A toy drone's front camera is tilted by hand from level to 45° down or more, and must stay where it is put. This part is the camera's body. Datum: the tilt axis, which runs across the drone; mm.

- Bearings: open slots 2.2 wide in brackets whose inner faces stand at ±10.45. A rubber ring, 2 bore x 0.8 cord, goes on each side to give friction.
- The bay is 20.8 wide. The table lies 17.2 below the axis, and nothing may touch it at any angle.
- A fixed lip, 4.2 in front of the axis and 1.3 below it, is the stop at level.
- The drone's floor begins 6.6 behind the axis, with its top 14.2 below it. Its front edge is the stop at the other end.
- Inside: an 8 x 8 camera module on a 17.1 x 9.4 panel, 1.0 thick, fitted from the front. A 1.2 thick rim is then glued over it.
- The module's flat cable has an end 12.5 wide, which must pass out at the back.
- 200,000 a year.

The lip stands only 4.2 mm in front of the axis, so a camera centred on the axis would run into it. Here the box hangs on two ears, with its centre 8.1 mm under the axis, and swings rearward as it tilts. With the rim on, its lowest corner runs on a 16.4 mm radius, 0.8 mm above the table.

The box is 19.6 x 11.9 mm, moulded in ABS and parted through its pins, so that these 2 mm pins need no slides. A shoulder at 9.85 mm leaves the ring 0.6 mm up to the bracket. Its 0.8 mm cord is squeezed by a quarter, and that is the friction. The ears' front slope meets the lip at level, and the box's underside meets the floor's edge just past 51° down.

Four ribs inside stop the panel 1.0 mm behind the front edge, flush for the rim. The cable leaves by a 13.6 x 1.4 mm slot low in the back wall.

The model, in FreeCAD:

```python
"""Camera housing, drawn level. The lens looks along -y, z is up, and the origin lies 8.1 under the tilt axis.
PIVOT_Y, PIVOT_Z and the fixed lip's BROW_LIP_Y and BROW_LIP are places in the drone, with z = 0 on the table."""

import math
import FreeCAD as App
import Part
from FreeCAD import Vector

WALL = 1.0
DRAFT = 0.6
FAR = 60  # overlength of the ear and of the blocks that trim it
RIB = 0.9
BROW_LIP = 15.9
BROW_LIP_Y = -37.8
PIVOT_Y, PIVOT_Z, PIVOT_D, PIVOT_END, HEAD_DROP = -33.6, 17.2, 2, 11.8, 8.1
EAR_X = (8.3, 9.65)
EAR_R = 1.7
RING_FROM = 9.85
HEAD_WIDE, HEAD_HIGH, HEAD_R, HEAD_FRONT, HEAD_BACK = 19.6, 11.9, 1.9, 7.7, 4.5
FLEX_SLOT, FLEX_SLOT_Z, FACE_RIB_X = (13.6, 1.4), -3.7, 7.5
CORNERS = [(1, 1), (-1, 1), (-1, -1), (1, -1)]


def lean(height, angle=DRAFT):
    return height * math.tan(math.radians(angle))


def pair(shape):
    return [shape, shape.mirror(Vector(0, 0, 0), Vector(1, 0, 0))]


def rib(x0, x1, z0, z1, root, tip):
    """A rib or pocket of the given plan at its tip, drafted toward its root."""
    z0, z1 = sorted((z0, z1))
    sections = []
    for y, more in ((root, lean(abs(tip - root))), (tip, 0)):
        sections.append(Part.makePolygon([
            Vector(x0 - more, y, z0 - more),
            Vector(x1 + more, y, z0 - more),
            Vector(x1 + more, y, z1 + more),
            Vector(x0 - more, y, z1 + more),
            Vector(x0 - more, y, z0 - more),
        ]))
    return Part.makeLoft(sections, True, True)


def rounded(wide, high, r, y):
    """A rectangle with round corners, upright at the given y."""
    corners = []
    for i, (sx, sz) in enumerate(CORNERS):
        centre = Vector(sx * (wide / 2 - r), y, sz * (high / 2 - r))
        angles = [math.radians(90 * i + a) for a in (0, 45, 90)]
        corners.append([centre + Vector(r * math.cos(a), 0, r * math.sin(a)) for a in angles])
    edges = []
    for i, points in enumerate(corners):
        edges.append(Part.Arc(*points).toShape())
        edges.append(Part.LineSegment(points[2], corners[(i + 1) % 4][0]).toShape())
    return Part.Wire(edges)


def drafted(wide, high, r, y0, y1):
    """A rounded block that narrows from y0 to y1."""
    less = lean(abs(y1 - y0))
    return Part.makeLoft([
        rounded(wide, high, r, y0),
        rounded(wide - 2 * less, high - 2 * less, r - less, y1),
    ], True, True)


MOUTH = (HEAD_WIDE - 2.3, HEAD_HIGH - 2.3)


def camera_ear():
    """It carries a pivot pin. Its front slope meets the fixed lip when the camera is level."""
    lip = Vector(BROW_LIP_Y - PIVOT_Y, BROW_LIP - PIVOT_Z, 0)
    slope = math.atan2(-lip.y, -lip.x) + math.asin(EAR_R / lip.Length)
    base = HEAD_HIGH / 2 - HEAD_R
    tangent = Vector(0, -EAR_R * math.sin(slope), HEAD_DROP + EAR_R * math.cos(slope))
    front = Vector(0, tangent.y - (tangent.z - base) / math.tan(slope), base)
    back = Vector(0, HEAD_BACK - 1, base)

    # the back slope aims at the round end's 30 degree point and stops where it first meets the circle
    aim = Vector(0, EAR_R * math.cos(math.radians(30)), HEAD_DROP + EAR_R / 2)
    meet = 2 * math.atan2(aim.z - back.z, aim.y - back.y) - math.radians(210)
    shoulder = Vector(0, EAR_R * math.cos(meet), HEAD_DROP + EAR_R * math.sin(meet))

    outline = Part.Wire([
        Part.LineSegment(front, back).toShape(),
        Part.LineSegment(back, shoulder).toShape(),
        Part.Arc(shoulder, Vector(0, 0, HEAD_DROP + EAR_R), tangent).toShape(),
        Part.LineSegment(tangent, front).toShape(),
    ])
    ear = Part.Face(outline).extrude(Vector(FAR, 0, 0))
    block = rib(*EAR_X, 0, FAR, 0, -HEAD_FRONT).fuse(rib(*EAR_X, 0, FAR, 0, HEAD_FRONT))
    ear = ear.common(block)

    along = Vector(1, 0, 0)
    ring_start = EAR_X[1] - 0.5
    ring = Part.makeCylinder(EAR_R - 0.05, RING_FROM - ring_start, Vector(ring_start, 0, HEAD_DROP), along)
    pin = Part.makeCylinder(PIVOT_D / 2, PIVOT_END - 0.3 - RING_FROM, Vector(RING_FROM, 0, HEAD_DROP), along)
    tip = Part.makeCone(PIVOT_D / 2, PIVOT_D / 2 - 0.3, 0.3, Vector(PIVOT_END - 0.3, 0, HEAD_DROP), along)
    return ear.multiFuse([ring, pin, tip]).removeSplitter()


def camera_room():
    return drafted(*MOUTH, HEAD_R - WALL, -HEAD_FRONT, HEAD_BACK - WALL)


def flex_slot():
    wide, high = FLEX_SLOT
    x, r = (wide - high) / 2, high / 2
    low, top = FLEX_SLOT_Z - r, FLEX_SLOT_Z + r
    outline = Part.Wire([
        Part.LineSegment(Vector(-x, 0, low), Vector(x, 0, low)).toShape(),
        Part.Arc(Vector(x, 0, low), Vector(x + r, 0, FLEX_SLOT_Z), Vector(x, 0, top)).toShape(),
        Part.LineSegment(Vector(x, 0, top), Vector(-x, 0, top)).toShape(),
        Part.Arc(Vector(-x, 0, top), Vector(-x - r, 0, FLEX_SLOT_Z), Vector(-x, 0, low)).toShape(),
    ])
    return Part.Face(outline).extrude(Vector(0, HEAD_BACK, 0))


part = drafted(HEAD_WIDE, HEAD_HIGH, HEAD_R, 0, -HEAD_FRONT)
part = part.fuse(drafted(HEAD_WIDE, HEAD_HIGH, HEAD_R, 0, HEAD_BACK)).removeSplitter()
part = part.makeChamfer(0.5, [e for e in part.Edges if e.CenterOfMass.y > HEAD_BACK - 0.01])
part = part.multiFuse(pair(camera_ear())).removeSplitter()
part = part.cut(camera_room())

ribs = []
for sx, sz in CORNERS:  # ribs behind the face
    ribs.append(rib(sx * FACE_RIB_X - RIB / 2, sx * FACE_RIB_X + RIB / 2,
                    sz * (MOUTH[1] / 2 - 0.9), sz * (MOUTH[1] / 2 + 0.1),
                    HEAD_BACK - WALL, WALL - HEAD_FRONT))
part = part.multiFuse(ribs).removeSplitter()
part = part.cut(flex_slot())  # the 12.5 mm end of the flex passes through it

result = part.removeSplitter()
Part.show(result)
```
